The tip of a push rod holds a magnet that has to stay dry; design the piece that shuts it in. The magnet is 8 mm in diameter and 5 long. The rod is 9.95 mm and ends in a spigot 8 in diameter and 6 long, in front of a square shoulder. The tip must follow the rod through a wiper seal for 10 mm and a plain bush of 10.04 bore. Parked, its front face is flush with a wet wall, and the wiper fills the first 5.3 mm behind that face; the joint with the rod should then be out of the wet. The tip pushes a steel tab with up to 90 N and has to pull it back with about 7 N through its front face. Salt buffer reaches 50 °C. The yearly need is 120.

Pull through the front face falls quickly with distance, so the skin over the magnet is only 0.4 mm. It is faced to thickness last. The material is 316, which resists the buffer and, being practically non-magnetic, doesn't short the magnet's field.

The rest is a turned sleeve, 9.95 outside like the rod, with an 8.05 bore for magnet and spigot and a wall of 0.95. Its length adds up from 0.4 of skin, 5 of magnet, 0.1 for adhesive and 6 of spigot: 11.5 mm. Parked, the bonded joint therefore lies about 6 mm behind the wiper. The front edge tapers by 0.3 over 0.8 mm and enters the seal without cutting its lip. Even if the whole 90 N push goes through the sleeve, its 26.9 mm² end sees only 3.3 MPa, so the shoulder carries it easily.

The part in CadQuery (millimetres):

```python
"""Rod cap. Shuts the rod's magnet in. When the rod is parked, the bonded joint lies behind the wiper."""

import cadquery as cq

ROD_D = 9.95
ROD_MAGNET_D, ROD_MAGNET_L, ROD_SKIN, ROD_SPIGOT = 8, 5, 0.4, 6
ROD_CAP_L, ROD_CAP_BORE = ROD_SKIN + ROD_MAGNET_L + 0.1 + ROD_SPIGOT, ROD_MAGNET_D + 0.05

r = ROD_D / 2
cap = (
    cq.Workplane("XZ")
    .polyline([(0, 0), (r - 0.3, 0), (r, 0.8), (r, ROD_CAP_L), (0, ROD_CAP_L)])
    .close()
    .revolve(360, (0, 0), (0, 1))
)
bore = (
    cq.Workplane("XY", origin=(0, 0, ROD_SKIN))
    .circle(ROD_CAP_BORE / 2)
    .extrude(ROD_CAP_L - ROD_SKIN)
)

result = cap.cut(bore)
```
